Inside a toy's battery holder, this part joins one AAA cell's minus contact to the next cell's plus contact. The contacts have rivets with 3.0 mm shanks, 10.6 mm apart, whose heads (5.0 and 6.3 mm across) clamp it flat against a plastic end wall, and their length allows 0.3 mm for it. The larger head is itself the plus contact; the minus contact is a coil spring 7.5 mm across, whose 4.3 mm eye lies between the smaller head and this part. The next live contact, with its spring, reaches to 6.85 mm from the nearer rivet's axis, and the holder's floor is 5.15 mm below both axes. It carries 0.7 A indoors and is handled loose at assembly, 40,000 times a year.

Brass strip 0.3 mm thick fills the rivets' allowance and blanks cleanly. Nickel plating keeps the contact faces from tarnishing.

Each end is a 7.2 mm eye with a 3.2 mm hole. The eye supports the whole of the larger rivet head with 0.45 mm to spare all round, yet stays 3.25 mm from the next live contact and 1.55 mm above the floor.

A neck 3 mm wide joins the eyes. Its section is 0.9 mm², so 0.7 A is under 0.8 A/mm² and the drop between the rivets is about half a millivolt. The corners where neck meets eye are rounded by 0.5 mm. Both ends are the same, so the assembler can't fit it the wrong way round.

The part in CadQuery (millimetres):

```python
"""Link strip."""

import cadquery as cq

CELL_PITCH = 10.6
STRIP_T, STRIP_EYE, STRIP_W = 0.3, 7.2, 3.0
RIVET_HOLE = 3.2

# Joins one cell's minus to the next one's plus
strip = (
    cq.Workplane("XY")
    .rect(CELL_PITCH, STRIP_W)
    .extrude(STRIP_T)
    .rarray(CELL_PITCH, 1, 2, 1)
    .circle(STRIP_EYE / 2)
    .extrude(STRIP_T)
    .edges("|Z")
    .filter(lambda e: abs(abs(e.Center().y) - STRIP_W / 2) < 0.01)
    .fillet(0.5)
    .faces(">Z")
    .workplane(origin=(0, 0, 0))
    .rarray(CELL_PITCH, 1, 2, 1)
    .hole(RIVET_HOLE)
)

result = strip
```
